A crank in the palm of a robot hand closes a finger by pulling on this link. Points are (y, z) in mm from the knuckle axis, finger straight; x is along the axis.
- Crank: eye 5.6 wide and 4.4 across at (−6.23, −6.98), bored to run on a 2 mm pin. Its arm is as wide and as deep, and runs toward its wheel's axis at (−2, −12.8).
- Finger: fixed 2.5 mm pin at (−4, 11.8), between lugs 4.9 apart.
- Pull: up to 1,070 N, with the finger straight.
- The crank turns 119° while the finger closes 80°. At the end the line between the pins lies 5.3 mm from the axis of the crank's wheel, beside a flat on the wheel 3.5 mm from that axis. The wheel is 5.6 wide.
- The finger's opening is 11.8 wide. At x = ±5 stay within 1.5 mm of the line between the pins, because the palm's cover is close.
- Open stop: the knuckle's housing behind the fork, its front 2.3 mm from the crank pin's axis. The fork's eyes are to meet it about 3° past open.
- 8,000 a year; oily air.

The link is only pulled, so it runs straight from pin to pin, 18.9 mm. A fork, a waist and an eye at this size suit metal injection moulding; only the two holes are reamed. Stainless 420 gives the strength, and it is painted.

The fork straddles the crank with a 5.9 mm gap and is 10 mm over its cheeks. It holds the 2 mm pin by a press fit, so the pin turns in the crank's long eye. The fork's own eyes are 4 mm across, which leaves 0.3 mm to the open stop. The gap's floor slants, and leaves room for the crank's arm as the link folds across it. The shank is 3 mm deep. Half of that from 5.3 leaves 3.8 mm, which clears the wheel's flat by 0.3.

The outer edges of the fork are bevelled to a 2.2 mm flat, and so pass the palm's cover. At the other end the eye is 3 mm wide and 4.6 across, round a 2.53 mm hole. That is the weakest section: 1,070 N on 6.2 mm² is 172 MPa.

CAD program (CadQuery, mm):

```python
"""Drive link."""

import math
import cadquery as cq

PRESS, RUN = 0.02, 0.03  # a reamed hole under or over its pin
LEAD_IN = 0.3  # the chamfer on a pin's end and at the mouth of its hole
PIN_D = 2
WHEEL_W = 5.6
CRANK_R = 7.2
EYE_R = 2.2
WHEEL_AT = (-2, -12.8)
CRANK_ANGLE = 126
DRIVE_PIN = (-4, 11.8)
DRIVE_PIN_D = 2.5
DRIVE_EYE_R = 2.3
FORK_IN = WHEEL_W / 2 + 0.15
FORK_OUT = 5
LINK_EYE_R = 2
SHANK_HALF = 1.5
FORK_FLAT = 1.1  # half the flat on the fork's sides; their edges are bevelled, and so pass the palm shell


def led_in(d, z, half):
    """A cross hole with a lead-in at x = half."""
    mouth = cq.Solid.makeCone(
        d / 2 + LEAD_IN + 1, d / 2 - 0.1, LEAD_IN + 1.1, cq.Vector(half + 1, 0, z), cq.Vector(-1, 0, 0)
    )
    return cq.Workplane("YZ", origin=(-12, 0, z)).circle(d / 2).extrude(24).union(cq.Workplane(obj=mouth))


CRANK_PIN = (
    WHEEL_AT[0] + CRANK_R * math.cos(math.radians(CRANK_ANGLE)),
    WHEEL_AT[1] + CRANK_R * math.sin(math.radians(CRANK_ANGLE)),
)

# The link is drawn upright, with its forked eye at the origin and the drive pin above it
length = math.dist(CRANK_PIN, DRIVE_PIN)
lean = math.degrees(math.atan2(CRANK_PIN[0] - DRIVE_PIN[0], DRIVE_PIN[1] - CRANK_PIN[1]))

# Seen from the palm, along a link from its forked eye: the fork, its bridge and the shank
right = [
    (FORK_OUT, -4),
    (FORK_OUT, 4.6),
    (2.3, 7.6),
    (2.3, length - 5.5),
    (SHANK_HALF, length - 4.2),
    (SHANK_HALF, 2 * length),
]
plan = (
    cq.Workplane("XZ", origin=(0, 15, 0))
    .polyline(right + [(-x, z) for x, z in reversed(right)])
    .close()
    .extrude(30)
)
plan = plan.edges("|Y").edges(cq.selectors.BoxSelector((-6, -1, 4.5), (6, 1, 4.7))).fillet(1)
plan = plan.edges("|Y").edges(cq.selectors.BoxSelector((-6, -1, 7.5), (6, 1, 7.7))).fillet(3)

bevel = [
    (FORK_OUT - 3, -FORK_FLAT - 4),
    (FORK_OUT, -FORK_FLAT),
    (FORK_OUT, FORK_FLAT),
    (FORK_OUT - 3, FORK_FLAT + 4),
]
bevelled = (
    cq.Workplane("XY", origin=(0, 0, -5))
    .polyline(bevel + [(-x, -y) for x, y in bevel])
    .close()
    .extrude(2 * length)
)

gap = (
    cq.Workplane("YZ", origin=(-FORK_IN, 0, 0))
    .polyline([(-6, -5), (6, -5), (6, 11), (0, EYE_R + 1), (-6, EYE_R + 0.2)])
    .close()
    .extrude(2 * FORK_IN)
)

side = cq.Workplane("YZ", origin=(-6, 0, 0))
link = (
    side.center(0, length / 2).rect(2 * SHANK_HALF, length).extrude(12)
    .union(side.circle(LINK_EYE_R).extrude(12))
    .union(cq.Workplane("YZ", origin=(-6, 0, length)).circle(DRIVE_EYE_R).extrude(12))
    .intersect(plan)
    .intersect(bevelled)
    .cut(gap)
    .cut(led_in(PIN_D - PRESS, 0, FORK_OUT))
    .cut(led_in(DRIVE_PIN_D + RUN, length, SHANK_HALF))
)

result = link.rotate((0, 0, 0), (1, 0, 0), lean).translate((0, *CRANK_PIN))
```
